Two of these small gears link the tilt motor to the camera in a crawler's head. They turn on fixed 3 mm steel pins, 22 and 44 mm from the tilt axis. The first meshes with a 44-tooth gear on that axis, the second with the motor's 20-tooth pinion, 16 mm further on; both mates have module 0.5 and a 4 mm face that starts 0.5 mm above the pocket's floor. The pocket is 24 mm wide and 5 mm deep under its cover. The camera can take 0.5 N m at about 8 rpm, both ways, in dry gas with grease. 400 are needed each year.

The pins stand 22 mm apart, which gives 44 teeth and a tip diameter of 23 mm. That leaves 0.5 mm to each wall of the pocket.

At 8 rpm a ball bearing isn't needed. The gear runs straight on its pin, and for that I take brass C360, which slides well on greased steel. It is turned, reamed to 3.04 mm and hobbed.

The load is 0.5 N m on an 11 mm radius, or 45 N at the teeth, about 58 MPa at their roots. The two meshes add up to 90 N on the pin.

A 7 mm boss stands 0.4 mm below the teeth and 0.3 mm above them. It lengthens the bore to 4.7 mm, so the pin sees less than 10 MPa. It also keeps the teeth off the floor and level with their mates, with 0.3 mm of end play under the cover.

The part in FreeCAD (millimetres):

```python
"""Tilt idler."""

import math
import FreeCAD as App
import Part
from FreeCAD import Vector

Z = Vector(0, 0, 1)
SIDES = (1, -1)  # left, right
PLAY = 0.04
TILT_MODULE = 0.5
TILT_TEETH = (20, 44)
TILT_GEAR_W = 4


def turned(profile):
    """A half section of corners (radius, z), revolved."""
    corners = [Vector(r, 0, z) for r, z in profile]
    section = Part.Face(Part.makePolygon(corners + corners[:1]))
    return section.revolve(Vector(0, 0, 0), Z, 360)


def bore(start, d, to, lead):
    r = d / 2
    return turned([(0, start), (r + lead, start), (r, start + lead), (r, to - lead), (r + lead, to), (0, to)])


def flank(module, count, backlash):
    """An involute flank of 20 degrees from root to tip, as (radius, half the tooth's angle)."""
    pitch, pressure = module * count / 2, math.radians(20)
    base, root, tip = pitch * math.cos(pressure), pitch - 1.25 * module, pitch + module
    involute = lambda a: math.tan(a) - a
    half = lambda r: (math.pi * module / 2 - backlash) / (2 * pitch) + involute(pressure) - involute(math.acos(base / r))
    return [(r, half(r)) for r in [root + (tip - root) * k for k in (0, 0.15, 0.4, 0.7, 1)]]


def spur_teeth(module, count, zs):
    """A toothed disc with one tooth on +x."""
    side, step = flank(module, count, module / 20), 2 * math.pi / count
    (root, wide), (tip, land) = side[0], side[-1]
    polar = lambda r, a: Vector(r * math.cos(a), r * math.sin(a), zs[0])
    curves = []
    for hand in SIDES:
        curve = Part.BSplineCurve()
        curve.interpolate([polar(r, hand * half) for r, half in side])
        curves.append(curve.toShape())
    left, right = curves
    tooth = [
        right,
        Part.Arc(polar(tip, -land), polar(tip, 0), polar(tip, land)).toShape(),
        left,
        Part.Arc(polar(root, wide), polar(root, step / 2), polar(root, step - wide)).toShape(),
    ]
    outline = Part.Wire([edge.rotated(Vector(0, 0, 0), Z, 360 * k / count) for k in range(count) for edge in tooth])
    return Part.Face(outline).extrude(Z * (zs[1] - zs[0]))


idler = spur_teeth(TILT_MODULE, TILT_TEETH[1], (0, TILT_GEAR_W))
idler = idler.fuse(Part.makeCylinder(7 / 2, TILT_GEAR_W + 0.7, Vector(0, 0, -0.4))).removeSplitter()
idler = idler.cut(bore(-0.4, 3 + PLAY, TILT_GEAR_W + 0.3, lead=0.3))

result = idler
Part.show(result)
```
